Grippers bolt to this part, the last turning piece of a palletizing robot.

- Tool side: ISO 9409-1-80-6-M8, that is a 100 h8 rim, a 50 H7 recess, six M8 threads and one 8 H7 pin hole on an 80 mm circle.
- Robot side, 22 mm above the tool face: a reducer's output with an 80 mm spigot and O-ring, six M6 threads evenly on a 64 mm circle, and one 8 mm pin on a 43.2 mm circle, midway between two of the screws. The screws go in from below.
- Old grease must be let out of the reducer here, from a point 22 mm off the axis, 53° clockwise from the reducer's pin as seen from above.
- A 6 mm gauge pin in the rim marks the zero position. It sits 14 mm above the tool face, 112° anticlockwise from the tool's pin hole as seen from above.
- Load: 50 kg hanging, 250 N m of twist at peak.
- Bare of paint, in dusty halls; 200 a year.

Two hole patterns of six compete for one small disc. I turn the robot's pattern by 15° against the tool's, so each sunk screw head lies between its neighbours. The wall between an 11 mm counterbore and the nearest M8 or pin hole is then 2.8 mm.

The piece is turned from C45 and drilled from both faces. Zinc plating with a yellow passivation protects it, since paint would spoil the fits. The fits must hold after plating: 8 µm of zinc takes 16 µm off a bore, more than the whole 15 µm band of 8 H7. So the rim and the turned bores are cut with that allowance, and the reamed holes are plugged in the bath.

It is 29 mm high: 22 mm to the reducer's face, and a 7 mm rim round the spigot with a sloped mouth for the O-ring. The M6 heads sit 12 mm deep, with 10 mm of steel under them. The screws are of class 12.9. Tightened to 15 N m, each clamps about 12.5 kN; six of them hold 6·12.5·0.15·32 = 360 N m by friction, above the 250 needed. That counts on a joint free of grease: at a friction of 0.10 they would hold only 240. The reducer's grease reaches this face, and the O-ring lies outside the screws, so liquid gasket goes round each screw hole. It also keeps grease from leaking out past the heads.

A drilled way leads the grease to a plugged M8×1 port in the rim. The gauge hole is reamed in the same rim.

The model, in build123d:

```python
"""Tool flange."""

import math
from functools import cache
from typing import NamedTuple
from build123d import *

TOOL_DROP = 72
LEAD_IN = 0.5
PITCH = {3: 0.5, 4: 0.7, 5: 0.8, 6: 1, 8: 1.25, 10: 1.5, 12: 1.75, 16: 2}
TAP_DRILL = {3: 2.5, 4: 3.3, 5: 4.2, 6: 5, 8: 6.8, 10: 8.5, 12: 10.2}
CLEAR = {3: 3.4, 4: 4.5, 5: 5.5, 6: 6.6, 8: 9, 10: 11, 12: 13.5, 16: 18}
DRILL_POINT, JIG_POINT, CENTRE_HOLE = 140, 118, 3  # of carbide drills; of the twist drills for side holes
DOWEL = 8
DOWEL_HOLE = 11
RING_LEAD = (0.9, 0.9 / math.tan(math.radians(30)))  # the mouth of a bore that an O-ring enters: width, depth
PORT_PITCH = 1
PORT_DEEP = 10
PORT_WAY = {8: 5.5, 10: 8.5}
CROSS_WAY = {8: 4.5, 10: 6.6}
ZERO_PIN = 6  # each axis is at its zero when a gauge pin goes through its pair of reamed holes
UP = (0, 0, 1)
DOWN = (0, 0, -1)
FAR = (0, 1, 0)
BACK = (1, 0, 0)


class Holes(NamedTuple):
    """Holes from the points at, against out. kind: drilled, tapped or reamed. seat: diameter and height of a spot face above them; fine: a fine thread's pitch;
    runout: how far a blind hole is drilled past its thread, where that is less than usual."""
    at: list
    out: tuple
    d: float
    depth: float
    kind: str = "drilled"
    through: bool = True
    seat: tuple = ()
    fine: float = 0
    point: float = DRILL_POINT
    runout: float = 0

    @property
    def pitch(self):
        return self.fine or PITCH.get(self.d, 1)

    @property
    def drill(self):
        return {"tapped": self.d - self.fine if self.fine else TAP_DRILL.get(self.d), "reamed": round(self.d - 0.2, 2)}.get(self.kind, self.d)

    @property
    def drilled_depth(self):
        """A blind tapped or reamed hole is drilled deeper than it is finished."""
        return self.depth + (0 if self.through else self.runout or {"tapped": round(3 * self.pitch) + 1, "reamed": 2}.get(self.kind, 0))


class Turned(NamedTuple):
    """A turned piece: its steps (diameter, length) from z = start upward, outside and inside; rings: the bores that an O-ring enters."""
    outside: list
    inside: list = []
    start: float = 0
    rings: tuple = ()

    @property
    def end(self):
        return self.start + sum(length for _, length in self.outside)


def ring_of(pcd, angles, centre=(0, 0)):
    """Points on a pitch circle: at the angles given, or so many evenly."""
    angles = [360 * k / angles for k in range(angles)] if isinstance(angles, int) else angles
    return [(centre[0] + pcd / 2 * math.cos(math.radians(a)), centre[1] + pcd / 2 * math.sin(math.radians(a))) for a in angles]


def at_z(z, spots):
    return [(x, y, z) for x, y in spots]


def port(at, out, d, reach):
    """A port's thread, and the narrower way behind it."""
    return [Holes([at], out, d, PORT_DEEP, "tapped", False, fine=PORT_PITCH, point=JIG_POINT), Holes([at], out, PORT_WAY[d], reach, through=False, point=JIG_POINT)]


def side_port(angle, r, z, d, reach):
    """A port in the rim of a turned piece, from just outside it."""
    return port(*at_z(z, ring_of(2 * (r + LEAD_IN), [angle])), *at_z(0, ring_of(2, [angle])), d, reach)


def groups_of(offsets, first=90):
    """Three groups of screws, one over each post of a reducer's carrier."""
    return tuple(first + 120 * k + a for k in range(3) for a in offsets)


class Reducer(NamedTuple):
    """A two-stage cycloidal reducer, from its output face at z = 0 toward the motor; its sizes are those of its class"""
    hub: float
    body: float
    flange: float
    pilot: float
    levels: tuple  # the case begins, its flange begins and ends, the case ends
    discs: tuple  # the room of the two cycloid discs
    length: float
    bore: float
    cranks: float  # pitch circle of the three crankshafts
    spur: float  # their spur gears
    case_pcd: float
    case_screw: int
    hub_pcd: float
    hub_screw: int
    hub_angles: tuple
    ratio: float


WRIST_REDUCER = Reducer(80, 102, 124, 96, (8, 11, 20, 52), (24, 40), 50, 16, 36, 24, 113, 5, 64, 6, groups_of((-30, 30)), 81)
HUB_DOWEL_PCD = 0.54  # of the carrier's diameter, on the first post
WRIST_SOLE = -30
FLANGE_ZERO_ANGLE = 112  # an angled gauge pins the wrist's underside to the flange's rim
TOOL_FLOOR = TOOL_DROP + WRIST_SOLE - WRIST_REDUCER.levels[2]
TOOL_FLANGE = Turned([(100, TOOL_FLOOR + 7)], [(50, 6), (0, TOOL_FLOOR - 6), (WRIST_REDUCER.hub, 7)], rings=(WRIST_REDUCER.hub,))
TOOL_TAPS = Holes(at_z(0, ring_of(80, [30 + 60 * k for k in range(6)])), DOWN, 8, 13, "tapped", False)
TOOL_PIN = Holes(at_z(0, ring_of(80, [0])), DOWN, 8, 9, "reamed", False)
TOOL_CLOCK = 15  # the carrier's screws lie between the holes of the tool face
TOOL_DOWEL = Holes(at_z(TOOL_FLOOR, ring_of(HUB_DOWEL_PCD * WRIST_REDUCER.hub, [90 + TOOL_CLOCK])), UP, DOWEL, DOWEL_HOLE, "reamed", False)
TOOL_HOLES = Holes(at_z(12, ring_of(WRIST_REDUCER.hub_pcd, [a + TOOL_CLOCK for a in WRIST_REDUCER.hub_angles])), DOWN, CLEAR[6], TOOL_FLOOR - 12, seat=(11, 12))
TOOL_RIM, TOOL_WAY_OUT, TOOL_WAY_LEVEL = TOOL_FLANGE.outside[0][0] / 2, 22, 14
TOOL_OUTLET = side_port(FLANGE_ZERO_ANGLE - 60, TOOL_RIM, TOOL_WAY_LEVEL, 8, TOOL_RIM - TOOL_WAY_OUT + 4)  # for the wrist's old grease
TOOL_WAY = Holes(at_z(TOOL_FLOOR, ring_of(2 * TOOL_WAY_OUT, [FLANGE_ZERO_ANGLE - 60])), UP, CROSS_WAY[8], TOOL_FLOOR - TOOL_WAY_LEVEL, through=False)
TOOL_ZERO = Holes(at_z(TOOL_WAY_LEVEL, ring_of(2 * (TOOL_RIM + LEAD_IN), [FLANGE_ZERO_ANGLE])), *at_z(0, ring_of(2, [FLANGE_ZERO_ANGLE])), ZERO_PIN, 7, "reamed", False, point=JIG_POINT)


def plane(at, out):
    out, across = Vector(out), Vector(FAR if abs(out[0]) > 0.1 else BACK)
    return Plane(at, x_dir=across - out * across.dot(out), z_dir=out)


def outline(points, corner=0):
    """A flat face through the points, with rounded corners."""
    face = Face(Wire.make_polygon([(*p, 0) for p in points]))
    return face.fillet_2d(corner, face.vertices()) if corner else face


def spun(points):
    """A solid of revolution about z, from its half section (radius, z)."""
    return Solid.revolve(Face(Wire.make_polygon([(r, 0, z) for r, z in points])), 360, Axis.Z)


def skin(steps, start, inside=False, rings=()):
    """The half section (radius, z) along a row of turned steps, with every outer corner chamfered."""
    points, z, way = [], start, -1 if inside else 1
    for k, (d, length) in enumerate(steps):
        breaks = [d > 0 and (not 0 <= j < len(steps) or way * (d - steps[j][0]) > 2 * LEAD_IN) for j in (k - 1, k + 1)]
        r, end, (wide, deep) = d / 2, z + length, RING_LEAD if inside and d in rings else (LEAD_IN, LEAD_IN)
        points += [(r - way * wide, z), (r, z + deep)] if breaks[0] else [(r, z)]
        points += [(r, end - deep), (r - way * wide, end)] if breaks[1] else [(r, end)]
        z = end
    return points


def turn(piece):
    """Feature: revolves a turned piece's half section."""
    inner = skin(piece.inside or [(0, piece.end - piece.start)], piece.start, True, piece.rings)
    revolve(Plane.XZ.location * outline(skin(piece.outside, piece.start) + inner[::-1]), Axis.Z)


def cut(tool, places):
    with Locations(*places):
        add(tool, mode=Mode.SUBTRACT)


def drill(*patterns):
    """Feature: drilled, tapped and reamed holes with their spot faces."""
    for h in patterns:
        r, core = h.d / 2, h.drill / 2
        mouth = [(0, h.seat[1]), (h.seat[0] / 2, h.seat[1]), (h.seat[0] / 2, 0)] if h.seat else [(0, 0)]
        mouth += [(r + LEAD_IN, 0), (r, -LEAD_IN)] if h.kind == "reamed" else [(r, 0)]
        point = [(core, -h.depth), (core, -h.drilled_depth)] * (core < r) + [(0, -h.drilled_depth - core / math.tan(math.radians(h.point / 2)))]
        cut(spun(mouth + [(r, -h.depth)] + ([(0, -h.depth)] if h.through else point)), [plane(p, h.out) for p in h.at])


def turned_piece(shape, *holes, centred=False):
    with BuildPart() as piece:
        turn(shape)
        drill(*holes)
        if centred:
            add(spun([(0, shape.end - CENTRE_HOLE), (CENTRE_HOLE * math.tan(math.radians(30)), shape.end), (0, shape.end)]), mode=Mode.SUBTRACT)
    return piece.part


@cache
def make_tool_flange():
    return turned_piece(TOOL_FLANGE, TOOL_TAPS, TOOL_PIN, TOOL_DOWEL, TOOL_HOLES, TOOL_WAY, *TOOL_OUTLET, TOOL_ZERO)


result = make_tool_flange()
```
